Once the elbow lies in a robot's upper arm, this part closes the fork on the driven side and takes the elbow drive's torque. From the shoulder axis (x = 0, z along it) it seats on the arm at z = 55, over four M8 threads at (328, ±42) and (384, ±40) and 6 mm pins at (356, ±42). The drive's output faces it at x = 560, z = 75: a 62 mm pilot, eight M6 and a 6 mm dowel on a 46 mm circle, with an 86 mm nose below and a 100 x 7 mm lip seal at the joint plane. It must take 217 N m and 265 N at that axis, and carry a cap on z = 102 by M4 screws at (482, ±31), (545, ±45) and (600, ±24). A mastering gauge with an M8 x 1 thread stands at x = 502. 40 a year.

The torque has to go from a 46 mm circle back to bolts some 200 mm away, so the part is a deep, closed casting and not a flat plate. A356, sand cast on its joint face with two pockets to save weight, then machined from both sides.

At the output a 10 mm wall lies between the drive's face and the screw heads, and the pilot and dowel place it. The seal's seat is bored in the same direction as the pilot, from the joint face.

At the joint, M8 heads sit in 20 mm recesses on a 12 mm wall. If friction failed, the pins would carry 217 + 265 x 0.204 = 271 N m over 84 mm: 3.2 kN each, which hardened 6 mm pins can stand.

The gauge's thread goes through a local wall of 8 mm, under a spot face inside the capped pocket.

CAD program (CadQuery, mm):

```python
"""Link ear."""

import math
import cadquery as cq

LEAD = 0.5  # lead-in chamfers
STOCK = 2.5  # on cast faces that are machined
DRAFT = 1.5


def pairs(points):
    """Each point and its mirror image across the x axis."""
    return [(x, side * y) for x, y in points for side in ((1, -1) if y else (1,))]


UPPER_ARM = 560
FORK, BARREL = 55, 53  # half widths of the two forks and of what turns in them
LINK_ROWS = ((0, 0, 79, -BARREL, BARREL, 12), (70, 0, 73, -BARREL, BARREL, 12), (170, 0, 66, -BARREL, 54, 10), (240, 0, 64, -55, 63, 9), (320, 0, 62, -66, 80, 9), (400, 0, 63, -85, 99, 10), (480, 0, 66, -100, 105, 11), (UPPER_ARM, 0, 68, -104, 106, 11))
A3_SEAT = 28
EAR_ROOT, LINK_EAR_BOLTS, LINK_EAR_PINS, LINK_EAR_SEAT, LINK_EAR_RECESS = 295, pairs([(328, 42), (384, 40)]), pairs([(356, 42)]), 67, 20
CAP_FACE = 102
CAP_SCREWS = pairs([(482, 31), (545, 45), (600, 24)])

MOTOR_FLANGE = 7
GEAR_NOSE, GEAR_OUTPUT, GEAR_FACE = 86, 62, 40  # diameters, and the height of the output's face
OUTPUT_PCD = 46
SEAL_25 = (86, 100, 7)


def level(z, x=0, y=0):
    """A face that looks along +z."""
    return cq.Workplane("XY", origin=(x, y, z))


def under(z, x=0, y=0):
    """A face that looks along -z; its own y runs against the piece's."""
    return cq.Workplane(cq.Plane((x, y, z), (1, 0, 0), (0, 0, -1)))


def lozenge(x0, x1, y0, y1, r, z=0):
    """A rectangular outline with round corners."""
    outline = cq.Face.makeFromWires(cq.Wire.makePolygon([cq.Vector(x0, y0, z), cq.Vector(x1, y0, z), cq.Vector(x1, y1, z), cq.Vector(x0, y1, z)], close=True))
    return outline.fillet2D(r, outline.Vertices()).outerWire()


def drilling(on, points, d, sized, drill, depth):
    """Holes of diameter d, "sized" deep, over a drilled hole with a pointed end."""
    point = drill / 2 * math.tan(math.radians(31))
    hole = (
        cq.Workplane("XZ")
        .polyline([(0, 0), (d / 2, 0), (d / 2, -sized), (drill / 2, -sized), (drill / 2, -depth), (0, -depth - point)])
        .close()
        .revolve(360, (0, 0, 0), (0, 1, 0))
        .val()
    )
    return on.pushPoints(points).eachpoint(lambda loc: hole.moved(loc), True)


def quarter(x, y, half, high, n):
    """A quarter of a cross-section at x, from its widest line to its crown. n: 2 is an ellipse, 10 nearly square. The flank leans in by the draft."""
    lean = math.tan(math.radians(DRAFT)) * abs(high) * min(n - 2, 1)
    turns = [k * math.pi / 800 for k in range(401)]
    rise = [math.sin(t) ** (2 / n) for t in turns]
    fine = [cq.Vector(x, y + math.copysign(abs(half) - lean * r, half) * (math.cos(t) ** (2 / n) if r < 1 else 0), high * r) for t, r in zip(turns, rise)]
    run = [0.0]
    for a, b in zip(fine, fine[1:]):
        run.append(run[-1] + (b - a).Length)
    points = [fine[0]]
    for k in range(1, 14):
        s = run[-1] * k / 14
        i = sum(v <= s for v in run) - 1
        points.append(fine[i] + (fine[i + 1] - fine[i]) * ((s - run[i]) / (run[i + 1] - run[i])))
    points.append(fine[-1])
    ways = [cq.Vector(0, -math.copysign(lean, half), high), cq.Vector(0, -half, 0)]
    return cq.Edge.makeSpline(points, tangents=[w.normalized() * (run[-1] / 14) for w in ways], parameters=[float(k) for k in range(15)], scale=False)


def evenly(rows, step=25):
    """Rows at even steps, on curves that pass through the given ones without overshoot."""
    gaps = [b[0] - a[0] for a, b in zip(rows, rows[1:])]
    rates = [[(v - u) / h for u, v in zip(a, b)] for a, b, h in zip(rows, rows[1:], gaps)]
    slopes = [rates[0], *([2 * p * q / (p + q) if p * q > 0 else 0 for p, q in zip(a, b)] for a, b in zip(rates, rates[1:])), rates[-1]]
    count, out = max(round(sum(gaps) / step), 14), []
    for i in range(count + 1):
        x = rows[0][0] + sum(gaps) * i / count
        k = min(sum(r[0] <= x for r in rows), len(gaps)) - 1
        t, h = (x - rows[k][0]) / gaps[k], gaps[k]
        out.append([(1 + 2 * t) * (1 - t) ** 2 * a + t * (1 - t) ** 2 * h * p + t * t * (3 - 2 * t) * b + t * t * (t - 1) * h * q for a, b, p, q in zip(rows[k], rows[k + 1], slopes[k], slopes[k + 1])])
    return out


def link_skin():
    """A smooth body along x through the link's rows. Its far end turns round an axis along z."""
    trunk = cq.Solid.makeLoft([
        cq.Wire.assembleEdges([quarter(x, y, side * half, high, n) for side, high in ((1, z1), (-1, z1), (-1, z0), (1, z0))])
        for x, y, half, z0, z1, n in evenly(LINK_ROWS)
    ])
    end = cq.Workplane(obj=trunk).faces(">X").val()
    low, high = LINK_ROWS[-1][3:5]
    axis = cq.Edge.makeLine(cq.Vector(UPPER_ARM, 0, low), cq.Vector(UPPER_ARM, 0, high))
    half = cq.Wire.assembleEdges([*(e for e in end.Edges() if e.Center().y > 0), axis])
    barrel = cq.Solid.revolve(cq.Face.makeFromWires(half), 180, cq.Vector(UPPER_ARM, 0, 0), cq.Vector(UPPER_ARM, 0, -1))
    faces = [f for f in trunk.Faces() if not f.isSame(end)]
    faces += [f for f in barrel.Faces() if f.geomType() != "PLANE"]
    return cq.Solid.makeSolid(cq.Shell.makeShell(faces))


A3_OUTPUT = A3_SEAT + MOTOR_FLANGE + GEAR_FACE
A3 = (UPPER_ARM, 0)
EAR_WALL, A3_GAUGE_R, CAP_POCKET = 10, 58, FORK + 9

keep = (
    cq.Workplane("XZ")
    .polyline([(EAR_ROOT, FORK - STOCK), (700, FORK - STOCK), (700, 120), (EAR_ROOT + 2, 120)])
    .close()
    .extrude(100, both=True)
)

# Cast pockets: in the joint face, and under the cap.
inner = cq.Solid.makeLoft([lozenge(320, 408, -28, 28, 10, FORK - STOCK - 1), lozenge(356, 404, -25, 25, 10, 80)], True)
outer = cq.Solid.makeLoft([lozenge(464, 506, -21, 21, 10, CAP_POCKET), lozenge(461, 509, -24, 24, 10, CAP_FACE + 11)], True)

ear = cq.Workplane(obj=link_skin()).intersect(keep).cut(cq.Workplane(obj=inner)).cut(cq.Workplane(obj=outer))

# joint face and cap face
ear = ear.cut(level(FORK - 20).rect(1500, 300).extrude(20))
ear = ear.cut(level(CAP_FACE).rect(1500, 300).extrude(20))

# A3 seal seat, nose room and output pilot
seal_r, nose_r, pilot_r = SEAL_25[1] / 2, GEAR_NOSE / 2 + 2, GEAR_OUTPUT / 2
seal_floor, pilot_mouth = FORK + SEAL_25[2], A3_OUTPUT - 3
seats = (
    cq.Workplane("XZ", origin=(UPPER_ARM, 0, 0))
    .polyline([
        (0, FORK),
        (seal_r + LEAD, FORK),
        (seal_r, FORK + LEAD),
        (seal_r, seal_floor),
        (nose_r, seal_floor),
        (nose_r, pilot_mouth),
        (pilot_r + LEAD, pilot_mouth),
        (pilot_r, pilot_mouth + LEAD),
        (pilot_r, A3_OUTPUT),
        (0, A3_OUTPUT),
    ])
    .close()
    .revolve(360, (0, 0, 0), (0, 1, 0))
)
ear = ear.cut(seats)

# output screw seats, A3 output screws and dowel
ear = ear.cut(level(A3_OUTPUT + EAR_WALL, *A3).circle(GEAR_OUTPUT / 2).extrude(CAP_FACE - A3_OUTPUT - EAR_WALL))
ear = ear.cut(level(A3_OUTPUT, *A3).polarArray(OUTPUT_PCD / 2, 22.5, 360, 8).circle(6.6 / 2).extrude(EAR_WALL))
ear = ear.cut(drilling(under(A3_OUTPUT, *A3), [(OUTPUT_PCD / 2, 0)], 6, 8.5, 5.8, 9.5))

# ear bolts, their heads, and ear pins
ear = ear.cut(level(FORK).pushPoints(LINK_EAR_BOLTS).circle(9 / 2).extrude(LINK_EAR_SEAT - FORK))
ear = ear.cut(level(LINK_EAR_SEAT).pushPoints(LINK_EAR_BOLTS).circle(LINK_EAR_RECESS / 2).extrude(33))
ear = ear.cut(drilling(under(FORK), LINK_EAR_PINS, 6.02, 11, 5.8, 12))

# cap screws
ear = ear.cut(drilling(level(CAP_FACE), CAP_SCREWS, 4, 9.5, 3.3, 11.6))

# A3 gauge seat and gauge cartridge
ear = ear.cut(level(CAP_POCKET - 1, UPPER_ARM - A3_GAUGE_R).circle(14 / 2).extrude(CAP_FACE - CAP_POCKET + 1))
ear = ear.cut(level(FORK, UPPER_ARM - A3_GAUGE_R).circle(8 / 2).extrude(CAP_POCKET - 1 - FORK))

result = ear
```
